- A cover for the lower half of a surgical arm's shoulder, which circles a fixed drum on the operating bed.
- Datum: the level shoulder axis, 141 mm out from the drum's axis and 115 mm above the bed; x toward the drum.
- Drum: 220 mm across at the bed, 217 mm at its top, 79 mm high. No gap to drum or bed may take a finger: under 4 mm.
- Frame: two walls with outer faces 46 mm either side of the middle; M3 threads in each at (-24.1, -34.4) and (21, -36.4).
- Drive and bearing come out at both sides on the axis, up to 70 mm across.
- The next link's cheeks turn 50 mm either side of the middle. It also folds down past the outer side: stay inside x -44 there.
- The upper cover ends 0.3 mm above the axis's height on the outer side. Toward the drum its edge drops at x 35.5 to 80 mm above the bed, with the corner there bevelled by 1.8 mm.
- Carries no arm load; wiped; 50 a year.

A hollow body with a concave back and openings on both sides would need a mould with slides, which 50 a year don't repay. It is laser-sintered in PA12 with 2.5 mm walls, then smoothed and painted so that it wipes clean.

The neighbours set the faces. The floor runs 2 mm above the bed. The back is an arc of 112 mm radius about the drum's axis, 2 mm off the drum at its foot and 3.5 mm at its top, too little for a finger. The block is 98 mm wide, 1 mm clear of each cheek, and its outer side lies 43 mm from the shoulder axis, inside the folding link.

A 72 mm opening on each side lets drive and bearing through. The skin's inside stands 0.5 mm off the frame, so 10 mm pads bridge that gap at the four screws. Their heads are countersunk, because the cheeks pass only 1 mm away. Toward the drum the side walls rise beside the round opening, to 0.3 mm from the upper cover's edge. They end at 100 mm above the bed, where they are still 2.5 mm wide. Only 5 mm higher they would run out to tips 0.6 mm wide, too thin to sinter soundly and easily snapped off.

The part in CadQuery (millimetres):

```python
"""Shoulder block. It turns round the drum, clear of it and of the bed.
The origin is on the drum's axis at the bed, z up; the shoulder axis lies at x -141, z 115."""

import math
import cadquery as cq


def polar(r, angle, about=(0, 0)):
    return about[0] + r * math.cos(math.radians(angle)), about[1] + r * math.sin(math.radians(angle))


J2_X, J2_Z = -141, 115
FORK_Y = 50
WALL = 2.5
GAP = 1
SEAM = 0.3
DRUM_R = 110
DRUM_H = 79
BLOCK_GAP = 2
BEAM_Y, BARREL_R = 49, 43
PLATE = 6
NOSE = 10
SIDE_HOLE_R = 36
BLOCK_SCREWS = [polar(42, angle, (J2_X, J2_Z)) for angle in (235, 300)]
CLEARANCE = {2.5: 2.9, 3: 3.4, 4: 4.5, 5: 5.5, 6: 6.6}  # ISO 273
EAR_OUT = FORK_Y - NOSE + PLATE
BACK = J2_X - BARREL_R
SEAM_Z = DRUM_H + GAP - SEAM


def drum_space(inset=0):
    """The room for the drum; with an inset, the drum's side of the room inside the block."""
    return cq.Workplane("XY").circle(DRUM_R + BLOCK_GAP + inset).extrude(DRUM_H + GAP - inset)


# What belongs to the block, seen from the side. Its seam with the upper cover lies behind the next link's cheeks.
block = (
    cq.Workplane("XZ")
    .polyline([
        (BACK, BLOCK_GAP),
        (0, BLOCK_GAP),
        (0, SEAM_Z),
        (J2_X + SIDE_HOLE_R + 1, SEAM_Z),
        (J2_X, J2_Z),
        (BACK, J2_Z),
    ])
    .close()
    .extrude(BEAM_Y, both=True)
)

# beside the openings the walls end while still 2.5 wide
wall_ends = cq.Workplane("XY", origin=(J2_X - 5, 0, DRUM_H - 5)).box(
    SIDE_HOLE_R - 0.5 - SEAM + 5, 2 * BEAM_Y, J2_Z - 15 - (DRUM_H - 5), centered=(False, True, False)
)

# the room inside
room = (
    cq.Workplane("XY", origin=(BACK + WALL, 0, BLOCK_GAP + WALL))
    .box(-BACK - WALL, 2 * (BEAM_Y - WALL), J2_Z - BLOCK_GAP - WALL, centered=(False, True, False))
    .cut(drum_space(WALL))
)

block = block.union(wall_ends).cut(drum_space()).cut(room)

# The openings for drive and bearing
openings = cq.Workplane("XZ").center(J2_X, J2_Z).circle(SIDE_HOLE_R).extrude(FORK_Y, both=True)
block = block.cut(openings)

# The pads by which the block is screwed to the frame's walls, with holes for ISO 10642 heads
for side in (1, -1):
    face = cq.Plane(origin=(0, side * BEAM_Y, 0), xDir=(-side, 0, 0), normal=(0, side, 0))
    screws = [(-side * x, z) for x, z in BLOCK_SCREWS]
    pads = (
        cq.Workplane(face)
        .workplane(offset=-1)
        .pushPoints(screws)
        .circle(5)
        .extrude(EAR_OUT - (BEAM_Y - 1))
    )
    block = (
        block.union(pads)
        .copyWorkplane(cq.Workplane(face))
        .pushPoints(screws)
        .cskHole(CLEARANCE[3], round(2.24 * 3, 2), 90, depth=BEAM_Y - EAR_OUT)
    )

result = block
```
